Each drive wheel of a robot vacuum hangs on one of these, outside its gearbox. Measured from the wheel end, an acetal hub covers the first 6.5 mm, with the tyre's middle at 5 mm; it must come off for repair with one screw from that end. A bush of 5 mm bore follows from 9 to 17 mm, then a pressed-on plastic gear with a 4.92 mm bore from 17.15 to 24.5 mm, and a bush of 4 mm bore from 24.7 to 28.7 mm. The axle goes in through the larger bush, wheel end first, with its gear already on. It passes 0.4 N m at the peak, at 90 rpm, and carries 110 N at the tyre when somebody leans on the robot. Make 200,000 a year.

Everything here is round but the drive to the hub, so the axle is turned from bar, in a free-cutting steel that suits long automatic runs.

The bushes set two journals, 4.97 and 3.97 mm, each with 0.03 mm of play. The step between them lies at 24.5 mm, level with the gear's end, and faces the outer bush with 0.2 mm to spare. A fine knurl, rolled in the same chucking, grips the gear.

The wheel seat is 4.8 mm, so that it passes through the larger bush. Two flats, 3.4 mm apart and 6.5 mm long, turn the hub. At 0.4 N m they press on the acetal with about 16 MPa on average. An M2 thread 6 mm deep in the end takes the screw.

The 110 N acts 8 mm from the middle of the inner bush. That is 880 N mm on a 4.97 mm section, or 73 MPa, low for this steel.

The part in build123d (millimetres):

```python
"""Axle. Two flats drive the wheel. The wheel end lies at z = -15.5, and +z runs from it toward the gear. The axle's knurl, under the gear, is not drawn."""

from build123d import *

AXLE_D, AXLE_END_D, WHEEL_SEAT_D, AXLE_FLAT = 5, 4, 4.8, 1.7
AXLE_Z, AXLE_THREAD = (-15.5, -8, 9, 13), (2, 6)  # tip, two shoulders, tail


def figure(points, r=0):
    """A polygon, anticlockwise, with rounded corners."""
    points = list(points)
    if sum(a[0] * b[1] - b[0] * a[1] for a, b in zip(points, points[1:] + points[:1])) < 0:
        points.reverse()
    with BuildSketch() as outline:
        Polygon(*points, align=None)
        if r:
            fillet(outline.vertices(), r)
    return outline.sketch


def taper(d0, z0, d1, z1, x=0, y=0):
    axis = Plane((x, y, z0), x_dir=(1, 0, 0), z_dir=(0, 0, z1 - z0))
    return Solid.make_cylinder(d0 / 2, abs(z1 - z0), axis) if d0 == d1 else Solid.make_cone(d0 / 2, d1 / 2, abs(z1 - z0), axis)


def rod(d, z0, z1, x=0, y=0):
    return taper(d, z0, d, z1, x, y)


def brick(x0, x1, y0, y1, z0, z1):
    return Solid.make_box(x1 - x0, y1 - y0, z1 - z0, Plane((x0, y0, z0)))


def spun(points, start=0, arc=360):
    """A section of (r, z) points turned about z."""
    return Rot(0, 0, start) * Solid.revolve(Plane.XZ * figure(points).face(), arc, Axis.Z)


def both(shapes):
    """Features of the right side, and their mirror images."""
    return [*shapes, *[s.mirror(Plane.YZ) for s in shapes]]


tip, front, back, tail = AXLE_Z
r, small, seat = AXLE_D / 2 - 0.015, AXLE_END_D / 2 - 0.015, WHEEL_SEAT_D / 2
with BuildPart() as axle:
    add(spun([(0, tip), (seat - 0.3, tip), (seat, tip + 0.3), (seat, front), (r, front + r - seat), (r, back - 0.3), (r - 0.3, back), (small, back),
              (small, tail - 0.3), (small - 0.3, tail), (0, tail)]))
    add(both([brick(AXLE_FLAT, 3, -3, 3, tip, front - 1)]), mode=Mode.SUBTRACT)
    add([rod(AXLE_THREAD[0], tip, tip + AXLE_THREAD[1]), rod(1.6, tip, tip + AXLE_THREAD[1] + 1.5)], mode=Mode.SUBTRACT)

result = axle.part
```
